Design the lower guide of a telescopic bicycle fork. It closes the bottom end of the sliding inner tube and runs inside the outer leg.

The inner tube is 27.8 mm outside and has an M25 x 1 thread, 15 mm deep, in its end. The leg's bore is 32 mm. A 10 mm rod, fixed to the leg's floor, passes up through the middle and must slide freely. On rebound a rubber ring 18 mm in diameter, under the rod's head, lands on the guide from inside the tube. At full compression a rubber bumper 22 mm in diameter meets it from below.

In a hard stop the guide is pressed against the leg with about 1.4 kN. Stroke is 60 mm, with little grease and some water. Each fork has two, so 40,000 a year. It must come out for service.

Sliding on steel with little grease points to acetal, which needs no separate bearing ring.

The head is 31.7 mm in diameter, 0.15 mm clear of the leg all round, and 10 mm long. About 9 mm of that bears, so 1.4 kN gives 1,400/(31.7 x 9) = 4.9 MPa, which is modest for acetal. The last millimetre is chamfered so that the fork goes together easily.

Above the head a 12 mm neck carries the M25 x 1 thread, with a 2 mm relief so that the shoulder seats squarely on the tube. The bore is 10.3 mm and clears the rod. The solid plastic round it takes the rubber stops from both sides.

Two blind holes, 4 mm wide and 4 mm deep, take a pin spanner from below. I turn the part from rod: the bearing face must be parallel, and a mould's draft would leave only one edge of it in contact.

The model, in OpenSCAD:

```openscad
// Fork plug. z runs down the leg, from the shoulder that seats on the inner tube.

$fn = 96;

CAP_THREAD = 25;
CAP_THREAD_L = 12;
LEG_BORE = 32;
PLUG_H = 10;
ROD_D = 10;
SIDES = [-1, 1];
eps = 0.01;

// A profile of [radius, z] turned about z.
module revolved(profile) {
    rotate_extrude() polygon(profile);
}

// A fine thread under a shoulder at z = 0, with its chamfer and relief.
function threaded_neck(d, length) =
    let (root = d / 2 - 0.8)
    [[root, -length], [d / 2, 0.8 - length], [d / 2, -RELIEF_W], [root, -RELIEF_W], [root, 0]];

RELIEF_W = 2;
CAP_NECK = threaded_neck(CAP_THREAD, CAP_THREAD_L);
CAP_PIN = [4, 4];  // diameter, depth
PLUG_R = LEG_BORE / 2 - 0.15;
PLUG = [[PLUG_R, 0], [PLUG_R, PLUG_H - 1], [PLUG_R - 1, PLUG_H]];
PLUG_BORE = ROD_D + 0.3;
PLUG_PINS = [for (s = SIDES) [11 * s, 0]];

difference() {
    revolved(concat(
        [[PLUG_BORE / 2, -CAP_THREAD_L]],
        CAP_NECK,
        PLUG,
        [[PLUG_BORE / 2, PLUG_H]]
    ));

    // for a pin spanner
    for (p = PLUG_PINS)
        translate([p[0], p[1], PLUG_H - CAP_PIN[1]])
            cylinder(d = CAP_PIN[0], h = CAP_PIN[1] + eps);
}
```
